- Job: the upright between a robot arm's floor plate and its mounting plate. Heights are from the floor, radii from the arm's vertical axis.
- Below: a 560 mm square plate, top at 20 mm. Its floor anchors stand on a 490 mm square and need a spanner's room.
- Above: a round plate of 530 mm, underside at 267 mm.
- Four M20 bolts on a 330 mm square come through the upper plate and end 2 mm below it. They must not touch the upright or its joint.
- Load: allow 5,000 N m of overturning and 2,950 N m of twist, both reversing.
- Dry hall with weld spatter.
- 40 a year.

The bolts settle the diameter. They stand 233 mm from the axis and reach out to 243.3 mm, so the upright either passes inside them or encloses them. I enclose them, which gives the wider and stiffer section.

A pipe of 508 mm with a 6.3 mm wall has an inside radius of 247.7 mm, 4.4 mm clear of the threads. Outside it leaves an 11 mm ledge under the round plate for a weld all round, away from the bolts. The anchors, 346 mm out, stay free.

Its section modulus is 1.23 million mm³, so 5,000 N m gives about 4 MPa. Strength isn't the issue; the wall gives stiffness and a sound weld.

The standard diameter is 508 mm. With an 8 mm wall that would leave 2.7 mm to the threads, and the diameter may stray by 1%, or 2.5 mm on the radius. With the 6.3 mm wall, almost 2 mm is left even then.

S235 pipe is sawn square to 267 - 20 = 247 mm. It needs no holes or other machining. It is welded to both plates and then painted.

The model, in FreeCAD:

```python
"""Pedestal tube. z = 0 is its lower end, on the floor plate, 20 above the floor."""

import FreeCAD as App
import Part
from FreeCAD import Vector

ARM_AT = Vector(-530, 1540, 290)
FOOT_T = 20
TOP_T = 23
D = 508
WALL = 6.3


def make_pedestal_tube():
    length = ARM_AT.z - FOOT_T - TOP_T
    outside = Part.makeCylinder(D / 2, length)
    inside = Part.makeCylinder(D / 2 - WALL, length)
    return outside.cut(inside)


result = make_pedestal_tube()
Part.show(result)
```
